The front of a robot's inspection camera needs a frame that holds its window and covers its lamps, sealed against dust and splashes. Taking the lens axis and the flat nose of the camera case as datum, the nose is a rounded rectangle of 55 by 62 mm, set back 0.5 mm along one of its 62 mm sides and round the corners to 11 mm from the axis, with blind 1.8 mm holes, 7 mm deep, at ±19 and ±21.5 mm for 2.2 by 9.5 mm tapping screws with 4.2 mm heads; a lamp board 46 mm across stands on it, 3.3 mm high with its screws, and the 18 mm lens ends 4 mm out. The window is a glass disc of 40 by 1 mm, the seal an O-ring of 48 mm bore and 1.5 mm cord, the clear view must be at least 32 mm across, and nothing may stand more than 10 mm ahead of the nose; 1,000 are needed a year.

One PC-ABS moulding, 8 mm deep, does the framing and the sealing. Everything inside opens toward the back, so a plain two-part mould releases it. From the back, a step 1.2 mm deep squeezes the 1.5 mm O-ring by 20%. A room of at least 47 mm bore then clears the lamp board, and a seat 1 mm deep takes the glass, whose inner face lies 5.5 mm out, 1.5 mm beyond the lens. The glass is glued in all round, which holds and seals it. The opening in front is 37 mm.

The four screws sit 28.7 mm from the axis, outside the O-ring, so their holes need no seals. Their heads sink into the front. With a front of 51 by 58 mm, the two recesses on the set-back side would break out through its bevelled edge, in a nick 0.2 mm high and 2 mm wide. The front therefore measures 53 by 60 mm, which leaves 0.9 mm of wall there. Round the light's room I core the piece out to an outer wall of about 1.5 mm, or 1 mm on the set-back side, and a 2 mm front, which avoids thick corners that would sink.

The part in CadQuery (millimetres):

```python
"""Light bezel. The lens axis stands at x = 74, y = 0; the camera's nose is the plane z = -158, and the front looks down, toward -z."""

import math
import cadquery as cq

POD_X, POD_SEAM, POD_NOSE, POD_FRONT = 74, -100, -158, -166
BEZEL_ROWS = ((POD_NOSE, 55, 62, 3.4), (-164, 54, 61, 3.4), (POD_FRONT, 53, 60, 3.4))  # the front leaves 0.9 of wall outside the screw heads' recesses
LIGHT_R, GLASS_R, GLASS_Z = 23, 20, -164.5


def polar(r, angle):
    return r * math.cos(math.radians(angle)), r * math.sin(math.radians(angle))


def circle_of(r, count, start=0):
    return [polar(r, start + 360 * k / count) for k in range(count)]


def corners(x, y, middle=0):
    return [(middle + a * x, b * y) for a, b in ((1, 1), (-1, 1), (-1, -1), (1, -1))]


def cones(spots, d0, d1, z0, z1):
    """Drafted bosses or holes, from z0 up to z1."""
    cone = cq.Solid.makeCone(d0 / 2, d1 / 2, z1 - z0)
    return (
        cq.Workplane("XY", origin=(0, 0, z0))
        .pushPoints(spots)
        .eachpoint(lambda loc: cone.moved(loc))
    )


def pod_rim(row, grow=0):
    """A section of the camera pod; a fullness of 2 is an ellipse."""
    (z, high, wide, n), spots = row, []
    for c, s in circle_of(1, 24, 180):
        r = (abs(c) ** n + abs(s) ** n) ** (-1 / n)
        spots.append(cq.Vector(POD_X + r * c * (high / 2 + grow), r * s * (wide / 2 + grow), z))
    edge = cq.Edge.makeSpline(spots, periodic=True, parameters=list(range(len(spots) + 1)))
    return cq.Wire.assembleEdges([edge])


def pod(rows, grow=0):
    return cq.Workplane(obj=cq.Solid.makeLoft([pod_rim(row, grow) for row in rows], True))


BEZEL_SCREWS = corners(19, 21.5, POD_X)


def relief():
    """The reach of the shallow step along the -x side, which carries on the one in the camera case."""
    return (
        cq.Workplane("XZ")
        .moveTo(30, POD_SEAM - 5)
        .lineTo(POD_X - 19, POD_SEAM - 5)
        .threePointArc((POD_X - 15.5, POD_SEAM - 6.4), (POD_X - 14, POD_SEAM - 10))
        .lineTo(POD_X - 10.5, POD_FRONT - 1)
        .lineTo(30, POD_FRONT - 1)
        .close()
        .extrude(50, both=True)
    )


BEZEL_SCREW_Z = POD_NOSE - 3.5
BEZEL_ROOM = [(0, POD_NOSE), (LIGHT_R + 2.6, POD_NOSE), (LIGHT_R + 2.55, POD_NOSE - 1.2), (LIGHT_R + 0.6, POD_NOSE - 1.2), (LIGHT_R + 0.5, GLASS_Z + 1), (GLASS_R + 0.15, GLASS_Z + 1),
              (GLASS_R + 0.1, GLASS_Z), (GLASS_R - 1.5, GLASS_Z), (GLASS_R - 1.55, POD_FRONT), (0, POD_FRONT)]


def bezel_outside():
    step = pod(BEZEL_ROWS, -0.5).intersect(relief(), clean=False)
    return (
        pod(BEZEL_ROWS)
        .cut(relief(), clean=False)
        .union(step, clean=False)
        .cut(cones(BEZEL_SCREWS, 4.8, 4.5, POD_FRONT, BEZEL_SCREW_Z), clean=False)
        .cut(cones(BEZEL_SCREWS, 2.6, 2.4, BEZEL_SCREW_Z, POD_NOSE), clean=False)
    )


def bezel_core():
    blocks = (
        cq.Workplane("XY", origin=(POD_X, 0, POD_FRONT))
        .pushPoints([(27, 0), (-27, 0)])
        .box(10, 18, POD_NOSE - POD_FRONT, centered=(True, True, False))
    )
    return (
        pod(BEZEL_ROWS[:2], -1.5)  # cored out round the light's room
        .cut(blocks, clean=False)
        .cut(cones([(POD_X, 0)], 2 * LIGHT_R + 7.4, 2 * LIGHT_R + 7, POD_FRONT, POD_NOSE), clean=False)
        .cut(cones(BEZEL_SCREWS, 8, 7.6, POD_FRONT, POD_NOSE), clean=False)
    )


def bezel_room():
    return (
        cq.Workplane("XZ", origin=(POD_X, 0, 0))
        .polyline(BEZEL_ROOM)
        .close()
        .revolve(360, (0, 0, 0), (0, 1, 0))
    )


result = (
    bezel_outside()
    .cut(bezel_room(), clean=False)
    .cut(bezel_core(), clean=False)
    .clean()
)
```
